We need 60,000 of these a year for an indoor printer stand: a tie between the front and back legs, low down at shelf height. The legs are 15 mm square steel tube, their facing sides are 270 mm apart, and those sides have no openings where the tie meets them. A 15 mm thick shelf lies level with the tie and its end is pulled flat against the tie's inner side, so nothing may stand out there. The shelf is bolted to the legs, not to this part. When someone shoves the stand from the front, each end of the tie sees up to 6.4 N m of bending in the upright plane, in opposite senses.

The tie has to hold a rigid corner at each leg, so it is welded, and S235 square tube of 15 x 15 x 1.2 mm suits the steel legs. Its height equals the shelf's thickness, so it backs the board's end all along the span. At 6.4 N m the full section, about 269 mm³, sees 24 MPa.

It is sawn square to 270 mm and butted between the legs. MIG beads go above and below only, which keeps the side facing the shelf flat.

The legs close both ends but for the unwelded seams at the sides. Where those fit tightly, air heated by welding could not escape fast enough and could blow through the last bead. A 3 mm vent in the lower wall lets it out. The vent is at mid-length, where the sway bending passes through zero, and it faces the floor, out of sight. No other holes are needed. The tie is powder coated with the frame.

The model, in CadQuery:

```python
"""Lower rail."""

import cadquery as cq

TUBE, TUBE_R = 15, 1.5
WALL = 1.2
RAIL_L = 270
VENT_D = 3  # lets the lower rail breathe while it is welded


def tube(length, plane):
    """Square tube along the plane's normal, about its middle."""
    bore = TUBE - 2 * WALL
    outer = cq.Sketch().rect(TUBE, TUBE).vertices().fillet(TUBE_R).reset()
    inner = cq.Sketch().rect(bore, bore).vertices().fillet(TUBE_R - WALL).reset()
    return (
        cq.Workplane(plane)
        .placeSketch(outer)
        .extrude(length / 2, both=True)
        .cut(cq.Workplane(plane).placeSketch(inner).extrude(length / 2, both=True))
    )


vent = cq.Workplane("XY").circle(VENT_D / 2).extrude(-TUBE)
rail = tube(RAIL_L, "XZ").cut(vent)

result = rail
```
